- Carries a driven wheel of a small robot and turns it. 40,000 a year.
- Distances run outward along the axle from the gearbox's front face.
- Motor shaft: 4 mm, 3.5 across its flat, ending at 11.5, with an M2 thread in its end.
- Bearings: 10 x 19 x 5 from 2 to 7, and 12 x 21 x 5 from 11 to 16. Both go on from the motor's end.
- Housing wall: a 16.4 mm opening just outside the second bearing.
- Plastic wheel: its socket begins at 19.3, and its 2 mm floor bears on this part's end at 25.5. An M2 x 20 screw through that floor pulls all together.
- Loads: 0.28 N m when a pet blocks the wheel; 40 N across the axle at 30.5.
- Indoors, dry, with pet hair.

The shaft's flat decides the material. At 0.28 N m, the edge of a 9.5 mm long D bore sees about 50 MPa. That is more than ABS bears, but little for steel.

Turned steel would need a broached bore and milled flats. Pressed from iron powder, both come straight from the die. The steps grow outward, 10 mm, 12 mm, then a hexagon 12.7 across flats, so the piece leaves the die and both bearings slide on from the motor's end. The hexagon's corners reach 14.7 mm: a shoulder for the outer bearing, yet clear of the 16.4 mm opening.

The hexagon spreads the torque over six flats in the plastic wheel, at under 2 MPa. The journals are 0.01 mm over the bearings' bores for a light press, and are ground in one holding so that they run true to each other. A 2.4 mm hole passes the screw. Bending beside the outer bearing is about 4 MPa.

The model, in OpenSCAD:

```openscad
// Hub. z runs outward from the wheel's inner face, which lies 20.5 outside the gearbox's front face.
//
// WHEEL_IN and the places that end in _X are measured from the robot's middle.

$fn = 96;

WHEEL_IN = 72.5;
BEARING_BORE = 12;
BEARING_W = 5;
BEARING_X = 63;
INBOARD_BORE = 10;
INBOARD_X = 54;
MOTOR_X = 52;
SHAFT_D = 4;
SHAFT_FLAT = 3.5;
SHAFT_L = 11.5;
SHAFT_PLAY = 0.05;
HUB_FLATS = 12.7;
HUB_END = 5;  // the hub's hexagon ends this far into the wheel
HUB_TIGHT = 0.01;
HUB_HOLE = 2.4;

HUB_FOOT = INBOARD_X - WHEEL_IN;
HUB_STEP = INBOARD_X + BEARING_W - WHEEL_IN;
HUB_SHOULDER = BEARING_X + BEARING_W - WHEEL_IN;
SHAFT_END = MOTOR_X + SHAFT_L - WHEEL_IN;

eps = 0.01;


// A hexagon about the z axis, that wide across its flats.
module hexagon(flats, h) {
    cylinder(d = flats / cos(30), h = h, $fn = 6);
}


// The D bore for the motor's shaft.
module shaft_bore(mouth) {
    translate([0, 0, mouth - eps])
        linear_extrude(SHAFT_END - mouth + eps)
            difference() {
                circle(d = SHAFT_D + SHAFT_PLAY);
                translate([-(SHAFT_D + 1) / 2, SHAFT_FLAT - (SHAFT_D - SHAFT_PLAY) / 2])
                    square([SHAFT_D + 1, 2]);
            }
}


// A journal for each bearing.
module journals() {
    small = (INBOARD_BORE + HUB_TIGHT) / 2;
    large = (BEARING_BORE + HUB_TIGHT) / 2;
    rotate_extrude()
        polygon([
            [0, HUB_FOOT],
            [small - 0.3, HUB_FOOT],
            [small, HUB_FOOT + 0.3],
            [small, HUB_STEP],
            [large - 0.3, HUB_STEP],
            [large, HUB_STEP + 0.3],
            [large, HUB_SHOULDER + eps],
            [0, HUB_SHOULDER + eps]
        ]);
}


// The wheel's axle: a journal for each bearing, a D bore for the motor's shaft, and a hexagon for the rim.
module hub() {
    difference() {
        union() {
            journals();
            translate([0, 0, HUB_SHOULDER])
                hexagon(HUB_FLATS, HUB_END - HUB_SHOULDER);
        }
        shaft_bore(HUB_FOOT);
        translate([0, 0, HUB_FOOT - eps])
            cylinder(d = HUB_HOLE, h = HUB_END - HUB_FOOT + 2 * eps);
        // lead-in
        translate([0, 0, HUB_FOOT - 0.1])
            cylinder(r1 = (SHAFT_D + SHAFT_PLAY) / 2 + 0.4, r2 = (SHAFT_D + SHAFT_PLAY) / 2, h = 0.4);
    }
}


hub();
```
